A small robot drives across a table on two rubber-tyred wheels. Design the wheel without its tyre. Distances run outward along the axle from the gear motor's front face.

- Motor: 3 mm shaft, 10 mm long, 2.5 mm across its flat; a boss 0.8 mm high surrounds it. 0.045 N m rated, 0.17 N m at stall. The motor floats by 0.3 mm and may carry no weight.
- Two greased split bearings in ABS, 6.7 mm bore, at 0.3 to 4.5 mm and 16.5 to 20 mm. The wheel turns in the space between them.
- Tyre: rubber, 34.6 mm bore before fitting, 8 mm wide, centred at 10.5 mm. Its outer side has six evenly spaced lugs, 5 mm wide and 0.8 mm high.
- Load: 3 N standing, 17 N when somebody leans on the robot.
- Indoors, some dust. 40,000 a year.

The weight must go into the split bearings and only torque into the motor, so hub and journals are one piece. I mould it in acetal, which runs well on greased ABS.

- Journals of 6.5 mm leave 0.2 mm of play. The hub between them is 8.5 mm and stops 0.25 mm short of each bearing.
- The D bore is 3.08 mm wide and 8.9 mm long. It slides onto the shaft, so nothing is pressed against the gearbox.
- The tyre's bed is 36 mm, 4% over the tyre's bore, so the rubber grips. Flanges 1 mm thick keep it from walking off.
- Six notches, 5.2 mm wide, in the outer flange take the lugs, so torque doesn't rely on grip alone.
- A 2 mm web with six 1.2 mm spokes carries a 1.6 mm rim, which avoids thick sections that would sink.

Two slides in the mould form the bed between the flanges.

The model, in CadQuery:

```python
"""Wheel. In the motor's frame; the tyre lies between two flanges, and the hub ends in a journal on each side."""

import math
import cadquery as cq

PLATE = 2  # thickness of the web
RIB = 1.6
DRAFT = 0.6
LEAST_DRAFT = 0.52
LEAD = 0.4  # lead-in chamfers
ROOT_R = 0.8
RIB_R = 0.6
TRACK = 101
TYRE_W = 8
RIM_D = 36
RIM_FLANGE = 1
DOGS, DOG_W, DOG_PLAY = 6, 5, 0.2  # lugs on the tyre's side, in notches of the outer flange
MOTOR_X = 40
WELL_X = (44.5, 56.5)
JOURNAL_D = 6.5
JOURNAL_L = 3.5
HUB_D = 8.5
HUB_PLAY = 0.25
MOTOR_PLAY = 0.3
N20_SHAFT = 3
N20_FLAT = 2.5
N20_SHAFT_L = 10
N20_BOSS_H = 0.8
BORE_PLAY = 0.08
BORE_LEAD = 0.5


def tan(degrees):
    return math.tan(math.radians(degrees))


def block(x0, x1, width, root, tip):
    """A rib or pocket along x, drafted from its root to its tip."""
    height = abs(tip - root)
    grown = height * tan(DRAFT)
    plane = cq.Plane(origin=(0, 0, root), xDir=(1, 0, 0), normal=(0, 0, 1 if tip > root else -1))
    return (
        cq.Workplane(plane)
        .center((x0 + x1) / 2, 0)
        .rect(x1 - x0 + 2 * grown, width + 2 * grown)
        .extrude(height, taper=DRAFT)
    )


def d_bore(start, end, flat_play=BORE_PLAY / 2):
    """Slip fit on the N20's 3 mm shaft, whose flat carries the torque."""
    r = (N20_SHAFT + BORE_PLAY) / 2
    flat = N20_FLAT - N20_SHAFT / 2 + flat_play
    half = math.sqrt(r**2 - flat**2)
    bore = (
        cq.Workplane("XY", origin=(0, 0, start))
        .moveTo(-half, flat)
        .threePointArc((0, -r), (half, flat))
        .close()
        .extrude(end - start)
    )
    lead_r = (N20_SHAFT - 0.3) / 2
    lead = cq.Solid.makeCone(lead_r + BORE_LEAD, lead_r, BORE_LEAD, pnt=cq.Vector(0, 0, start))
    return bore, cq.Workplane(obj=lead)


WHEEL_FOOT, WHEEL_ENDS = (TRACK - TYRE_W) / 2 - RIM_FLANGE - MOTOR_X, (N20_BOSS_H + MOTOR_PLAY, WELL_X[1] + JOURNAL_L - MOTOR_X)
TYRE_SIDES = (WHEEL_FOOT + RIM_FLANGE, WHEEL_FOOT + RIM_FLANGE + TYRE_W)

z, rim, hub, journal, lip, (near, far) = WHEEL_FOOT, RIM_D / 2, HUB_D / 2, JOURNAL_D / 2, RIM_D / 2 + RIM_FLANGE, TYRE_SIDES
(start, end), inner, outer = WHEEL_ENDS, WELL_X[0] + HUB_PLAY - MOTOR_X, WELL_X[1] - HUB_PLAY - MOTOR_X
tip = journal - JOURNAL_L * tan(LEAST_DRAFT)
web, spoke_top = z + PLATE, z + 6.5

# A profile of (radius, z), revolved
wheel = (
    cq.Workplane("XZ")
    .polyline([
        (0, start), (tip - LEAD, start), (tip, start + LEAD), (journal, inner), (hub, inner), (hub, z), (lip, z), (lip, near - 0.1), (rim, near),
        (rim, far), (lip, far + 0.1), (lip, far + RIM_FLANGE), (rim - RIB, far + RIM_FLANGE), (rim - RIB - 0.1, web), (hub + 0.1, web), (hub, outer),
        (journal, outer), (tip, end - LEAD), (tip - LEAD, end), (1.8, end), (1.7, N20_SHAFT_L), (0, N20_SHAFT_L),
    ])
    .close()
    .revolve(360, (0, 0, 0), (0, 1, 0))
)

spoke = block(hub - 0.5, rim - 1, 1.2, web, spoke_top)
for i in range(6):
    wheel = wheel.union(spoke.rotate((0, 0, 0), (0, 0, 1), 60 * i))

# the upright corners between spokes, hub and rim, then the outlines of the pockets' floors
wheel = wheel.edges().filter(lambda e: abs(e.Center().z - (web + spoke_top) / 2) < 0.1).fillet(ROOT_R)
wheel = wheel.edges().filter(lambda e: abs(e.Center().z - web) < 0.01).fillet(RIB_R)

notch = block(rim - 1.5 * RIB, rim + 1.5 * RIB, DOG_W + DOG_PLAY, far + RIM_FLANGE, far - 0.1)
for i in range(DOGS):
    wheel = wheel.cut(notch.rotate((0, 0, 0), (0, 0, 1), (180 + 360 * i) / DOGS))

bore, lead = d_bore(start, N20_SHAFT_L)
result = wheel.cut(bore).cut(lead)
```
